A soft vacuum tube must leave the top of a fixed post at a robot's elbow while the upper link swings 130 degrees each way round it. Design the rigid outlet that guides its start.

Datum: the post's axis and top face. Angles run anticlockwise from the lower link's outward direction.

- The post has a central hole, 2.05 mm in diameter and 16.5 mm deep.
- The link's lid passes 5 mm above the post. The tube's centre must run level at 3.3 mm.
- The tube is 2.5 mm outside and 1.5 mm inside, and must not be bent tighter than R12. It should start heading about 105 degrees, nearly along a circle round the post, within radius 12 mm.
- Vacuum is -50 kPa, with a light pull from the tube.
- We need 60 a year for clean-room use.

With only 5 mm of height, no bought elbow fits. A bent 304 capillary does: 2 mm outside, 0.3 wall, 1.4 bore. The soft tube stretches over its end and needs no clamp.

It stands 7.7 deep in the post, where it is glued. Just above the post it bends level at R3, which puts its centre at 3.3. Stretched over the pipe, the tube is about 2.8 thick and clears the lid by about 0.3.

A straight outlet would point away from the post, and the swinging link would kink the tube there. So the pipe runs 4 mm outward at -30 degrees and hooks back through 135 degrees at R3. Its last 4 mm straight ends about 10 mm from the axis and heads 105 degrees, within 7 degrees of the tangent. The soft tube can then wrap and unwrap in a wide curve, and the steel makes the tight turn.

CAD program (FreeCAD, mm):

```python
"""Elbow pipe. The origin is its lower end, on the post's axis and 7.7 below the post's top face; x points up, and y outward at -30 degrees."""

import FreeCAD as App
import Part
from FreeCAD import Vector

PIPE_WALL = 0.3
# a capillary that starts along x and bends toward y; each leg is a straight, a turn about it, and a bend
ELBOW_PIPE = dict(d=2, r=3, end=4, legs=[(8, 0, 90), (4, 90, 135)])


def moved(x, y):
    return App.Placement(Vector(x, y, 0), App.Rotation())


def turned(axis, angle):
    return App.Placement(Vector(0, 0, 0), App.Rotation(axis, angle))


def spun(angle):
    return turned(Vector(0, 0, 1), angle)


def pipe_line(pipe):
    """A pipe's centre line."""
    edges, here = [], App.Placement()
    r = pipe["r"]
    for feed, turn, bend in [*pipe["legs"], (pipe["end"], 0, 0)]:
        corner = here * moved(feed, 0)
        edges.append(Part.LineSegment(here.Base, corner.Base).toShape())
        if bend:
            start = corner * turned(Vector(1, 0, 0), turn)
            arc = [start * moved(0, r) * spun(a) * moved(0, -r) for a in (0, bend / 2, bend)]
            edges.append(Part.Arc(*[place.Base for place in arc]).toShape())
            here = arc[2]
    return Part.Wire(edges)


def swept(path, radius):
    profile = Part.Wire([Part.makeCircle(radius, Vector(0, 0, 0), Vector(1, 0, 0))])
    return path.makePipeShell([profile], True, False)


pipe = ELBOW_PIPE

path = pipe_line(pipe)
tube = swept(path, pipe["d"] / 2).cut(swept(path, pipe["d"] / 2 - PIPE_WALL))

result = tube
Part.show(result)
```
